Between a toy quadcopter's propeller and the upper bronze bush of its shaft, something has to keep the propeller at its height while the shaft turns at up to 6,720 rpm. Measured from the bush's outer face, the propeller's flat lower end lies 6.1 mm up when the shaft is in the middle of its float, and 0.1 to 0.2 mm of play is wanted here. The shaft is 1.96 mm across, the bush 4 mm, and the pod's roof has a hole of 4.6 mm for the part to pass. In flight the lift takes the load off it; a push on the propeller puts it on. The yearly need is 400,000.

It is a plain sleeve that rubs on bronze now and then, so acetal suits it: low friction and no oil needed.

At 5.95 mm long it leaves 0.15 mm of play. The bore is 2.2 mm, loose on the shaft, so the sleeve can't bind or act as a third bearing.

The outside is 3.8 mm at the ends, which covers most of the bush's face. The mould parts at mid-length, and 1 degree of draft both ways makes the middle 3.9 mm. That still leaves about 0.35 mm all round in the roof's hole. The whole bore is formed on one pin and has no step where the halves meet.

CAD program (CadQuery, mm):

```python
"""Spacer."""

import math
import cadquery as cq

DRAFT = 1
SHAFT_D = 2
SPACER_D, SPACER_L = 3.8, 5.95


def tan(degrees):
    return math.tan(math.radians(degrees))


bore_r = (SHAFT_D + 0.2) / 2
tip_r = SPACER_D / 2
root_r = tip_r + SPACER_L / 2 * tan(DRAFT)

# Widest at mid-length, with draft toward both ends
spacer = (
    cq.Workplane("XZ")
    .polyline([
        (bore_r, 0),
        (tip_r, 0),
        (root_r, SPACER_L / 2),
        (tip_r, SPACER_L),
        (bore_r, SPACER_L),
    ])
    .close()
    .revolve(360, (0, 0, 0), (0, 1, 0))
)

result = spacer
```
